- Covers a roller brush, keeps its spray down and carries the water nozzles in front of it.
- Datum: the brush's axis; x to the left from the robot's middle, u backward, w up.
- Brush: 130 mm across, x from −526 to 574.
- Beam behind: front face at u = 72, 40 mm high. M5 bolts in pairs at w = ±10, at x = ±176, ±370, −528 and 572; two more at x = 39 and 57, w = −10. The pair at x = 572 comes from behind, into M5 clinch nuts in the hood.
- Water bar, 21 mm deep and 13 mm high, with six M6 nozzles pointing forward at w = 74.8, 215 mm apart about the middle.
- An 8 mm hose in a grommet for a 20 mm hole comes through the back at x = 75, w = 45. A small M4 screw with a nut sits in the back at x = −574, w = 44.
- Right end: a chain case, 29 mm above and below the axis, lies outside x = −560. Left end: an arm begins at x = 584.
- Wet, sunny. 300 a year.

One long sheet can be roof, splash guard and nozzle carrier together. I use 1.5 mm 5052, laser cut, folded four times at a 1.5 mm radius and anodised against water and sun.

From the rear, a flat back lies on the beam, a sloping facet leads to the roof, and a lip hangs down in front with a short return under it. The lip takes the nozzles in 6.6 mm holes, and their nuts clamp the water bar behind it. The return stiffens the lip and passes the bristles by about 3 mm; the back passes them by 5.5 mm.

The hood is 1,164 mm long. It ends 2 mm short of the left arm and reaches over the chain case at the right, where a notch up to w = 30 clears the case. It is too long to tumble, so its cut edges are broken 0.3 mm by hand.

The M4 screw at the right end holds nothing: its head and nut grip only the hood's own sheet. Screw, nut and their 4.5 mm hole should go; the program still has the hole.

CAD program (build123d, mm):

```python
"""Hood."""

from build123d import *

SIDES = (1, -1)  # left, right
FORWARD = (0, -1, 0)
BACK = (0, 1, 0)
CLEAR = {3: 3.4, 4: 4.5, 5: 5.5, 6: 6.6, 8: 9, 10: 11}  # clearance holes, ISO 273
CLINCH_HOLE = {4: 5.4, 5: 6.4}
EDGE_BREAK = 0.3  # on the cut edges of pieces that are too long to tumble
VALVE_X, VALVE_W = 48, -10  # the valve sits in the open, behind the cross beam
VALVE_L = 30
VALVE_HOLES = 18
BEND_REACH = 12
NOZZLES, NOZZLE_PITCH, NOZZLE_W = 6, 215, 74.8
NOZZLE_X = [NOZZLE_PITCH * (k - (NOZZLES - 1) / 2) for k in range(NOZZLES)]
FEED_X = VALVE_X + VALVE_L / 2 + BEND_REACH
GROMMET_HOLE, GROMMET_W = 20, 45  # where the hose goes through the hood
HOOD_L, HOOD_T, HOOD_R = 1164, 1.5, 1.5
HOOD_SCREW = (-574, 44)  # x and w of the small screw at its right end
BEAM_U = 72
BEAM_H = 40
BEAM_BOLT_W = 10
LIP_U = -24
HOOD_LINE = [(-14, 67.1), (LIP_U + HOOD_T / 2, 67.1), (LIP_U + HOOD_T / 2, 82.4), (40, 86.4), (BEAM_U - HOOD_T / 2, 60.7), (BEAM_U - HOOD_T / 2, -BEAM_H / 2)]  # middle of the sheet
ARM_BOLT_X = 176
END_BOLT_X, HOOD_BOLT_X = 572, 370
DRIVE_X = -560
PLUG_BOLT = 32
CASE_H = 58
HOOD_NOTCH_W = CASE_H / 2 + 1


def place(point, way, across=None):
    return Plane(origin=point, z_dir=way, x_dir=across).location


def rounded(corners, plane=Plane.XY):
    """A polygon of corners (x, y); a third number rounds that corner."""
    with BuildSketch(plane) as outline:
        with BuildLine():
            Polyline(*[c[:2] for c in corners], close=True)
        make_face()
        for x, y, *r in corners:
            if r:
                fillet(outline.vertices().sort_by_distance((x, y, 0))[0], r[0])
    return outline.sketch


def folded(line, t, r, plane, lining=0):
    """The section of a sheet that is folded along a middle line, with a lining on its left."""
    points = [Vector(*p) for p in line]
    ways = [(b - a).normalized() for a, b in zip(points, points[1:])]
    faces = []
    for s, more in ((1, lining), (-1, 0)):
        corners = []
        for p, a, b in zip(points, ways[:1] + ways, ways + ways[-1:]):
            q = p + Vector(-a.Y - b.Y, a.X + b.X) * (s * (t / 2 + more) / (1 + a.dot(b)))
            turn = s * a.cross(b).Z
            corners.append((q.X, q.Y) if abs(turn) < 1e-9 else (q.X, q.Y, max(r - more, 0.5) if turn > 0 else r + t + more))
        faces += corners[::s]
    return rounded(faces, plane)


ARM_BOLTS, HOOD_BOLTS, END_BOLTS, PLUG_BOLTS = [[(x, s * BEAM_BOLT_W) for x in xs for s in SIDES] for xs in ((ARM_BOLT_X, -ARM_BOLT_X), (HOOD_BOLT_X, -HOOD_BOLT_X), [END_BOLT_X], [DRIVE_X + PLUG_BOLT])]
VALVE_BOLTS = [(VALVE_X + s * VALVE_HOLES / 2, VALVE_W) for s in SIDES]
HOOD_HOLES = ([(*p, CLEAR[5]) for p in ARM_BOLTS + HOOD_BOLTS + VALVE_BOLTS + PLUG_BOLTS] + [(*p, CLINCH_HOLE[5]) for p in END_BOLTS]
              + [(FEED_X, GROMMET_W, GROMMET_HOLE), (*HOOD_SCREW, CLEAR[4])])  # in its back

with BuildPart() as hood:
    extrude(folded(HOOD_LINE, HOOD_T, HOOD_R, Plane.YZ), HOOD_L / 2, both=True)
    with Locations((DRIVE_X + 1, BEAM_U, HOOD_NOTCH_W)):  # the hood's end lies over the chain case
        Box(50, 10, 60, align=(Align.MAX, Align.CENTER, Align.MAX), mode=Mode.SUBTRACT)
    across = lambda edge: abs(edge.length - HOOD_T) < 1e-3
    cut_faces = hood.faces().filter_by(lambda face: any(map(across, face.edges())))
    chamfer([edge for edge in cut_faces.edges() if not across(edge)], EDGE_BREAK)
    with Locations(*[place((x, LIP_U, NOZZLE_W), FORWARD) for x in NOZZLE_X]):
        Hole(CLEAR[6] / 2, 2 * HOOD_T)
    for x, w, d in HOOD_HOLES:
        with Locations(place((x, BEAM_U, w), BACK)):
            Hole(d / 2, 2 * HOOD_T)

result = hood.part
```
